The left panel of a laboratory instrument has an opening in its top edge for accessory lines. Gas valves and tubes lie behind it. Design the barrier that keeps a 12 mm test finger off them, but lets thin lines in over its top.

Measure x from the cabinet's rear face, y from its left face and z from the bench:
- panel: y 0 to 1.2; opening x 36 to 93, z 332 to 372
- rear panel: inner face at x 1.2, with 4.1 mm holes at y 51, z 330 and 358
- the rear panel's side lip reaches y 2.4, as far as x 32
- an M5 screw end reaches y 9 at x 15, z 353
- a plate lies overhead at z 378; it lifts with the hinged top cover, which is bolted shut in use
- gas parts start at y 60

The barrier is seen through the opening and carries no load but a prodding finger. We need 1,000 a year, for dry indoor use.

A finger can come in sideways, downwards or forwards, so the guard is a shallow tray behind the opening. One piece of 1.2 mm DC01 steel, laser-cut and folded, does this without tooling, and powder coat finishes what shows.

The back wall stands at y 41, well clear of the screw end and the gas parts. The bottom and front edges fold toward the panel and end at y 4. That clears the rear panel's lip by 1.6 mm and leaves no gap for a finger. The rear edge folds the other way, as an 18 mm flange on the rear panel.

The top stays open at z 368. The 10 mm left under the plate passes lines, but not the test finger. The two holes are 4.3 mm, so that 4 mm rivets still enter after coating.

The model, in build123d:

```python
"""Notch guard. Keeps fingers off the gas parts, behind the opening for accessory lines."""

import math
from build123d import *

X = Vector(1, 0, 0)
Y = Vector(0, 1, 0)
Z = Vector(0, 0, 1)
SUB = Mode.SUBTRACT
RIVET_HOLE = 4.1


def polar(r, angle, centre=(0, 0)):
    return centre[0] + r * math.cos(math.radians(angle)), centre[1] + r * math.sin(math.radians(angle))


def at(point, axis=Z, x=None):
    return Plane(Vector(point), x_dir=x, z_dir=axis).location


SHEET = 1.2
LIP = 18
GUARD_END, GUARD_Y, GUARD_Z = 112, (4, 41), (308, 368)
GUARD_RIVETS = [(GUARD_Y[1] + 10, z) for z in (330, 358)]


def on_x(x, points):
    return [(x, y, z) for y, z in points]


def block(x, y, z, mode=Mode.ADD):
    with Locations((min(x), min(y), min(z))):
        Box(*(abs(b - a) for a, b in (x, y, z)), align=Align.MIN, mode=mode)


def pegs(points, axis, d, length, mode=Mode.ADD):
    """Cylinders that start at the points."""
    with Locations(*[at(p, axis) for p in points]):
        Cylinder(d / 2, length, align=(Align.CENTER, Align.CENTER, Align.MIN), mode=mode)


def pierce(points, axis, d, reach=4):
    """Holes through a wall that lies within reach of the points."""
    pegs([Vector(p) - axis * reach for p in points], axis, d, 2 * reach, SUB)


def lip(root, out, up, t, r, leg, width, angle=90):
    """A bend and its flange. root: middle of the inner face's edge where the bend begins; the flange turns from out toward up."""
    plane = Plane(root, x_dir=out, z_dir=out.cross(up))
    bend = lambda radius, a: polar(radius, a - 90, (0, r))
    with BuildSketch(plane, mode=Mode.PRIVATE) as section:
        with BuildLine():
            for radius in (r, r + t):
                ThreePointArc(bend(radius, 0), bend(radius, angle / 2), bend(radius, angle))
            Polyline(bend(r, angle), polar(leg, angle, bend(r, angle)), polar(leg, angle, bend(r + t, angle)), bend(r + t, angle))
            Line(bend(r, 0), bend(r + t, 0))
        make_face()
    extrude(section.sketch, width / 2, both=True)


def sheet(x, y, z, *lips, r=None):
    """A panel of these outer sizes, thin along one axis. A lip is (side, where its tip lies[, (from, to)[, angle]])."""
    size, axes = [list(x), list(y), list(z)], (X, Y, Z)
    n = min(range(3), key=lambda k: size[k][1] - size[k][0])
    t = size[n][1] - size[n][0]
    r = r or t
    for side in {side for side, *_ in lips}:
        size["xyz".index(side[0])][side[1] == "+"] += (r + t) * (-1 if side[1] == "+" else 1)
    block(*size)
    for side, tip, *more in lips:
        k, plus, up = "xyz".index(side[0]), side[1] == "+", tip > size[n][1]
        span = more[0] if more else size[3 - k - n]
        root = axes[k] * size[k][plus] + axes[n] * size[n][up] + axes[3 - k - n] * (sum(span) / 2)
        lip(root, axes[k] * (1 if plus else -1), axes[n] * (1 if up else -1), t, r, abs(tip - size[n][up]) - r, span[1] - span[0], *more[1:])


(near, far), ends = GUARD_Y, (GUARD_Z[0] + 4, GUARD_Z[1])
with BuildPart() as part:
    sheet((SHEET, GUARD_END), (far - SHEET, far), GUARD_Z, ("x-", far + LIP, ends), ("x+", near, ends), ("z-", near, (8, GUARD_END - 4)))
    pierce(on_x(SHEET, GUARD_RIVETS), X, RIVET_HOLE + 0.2)  # room for the powder coat

result = part.part
```
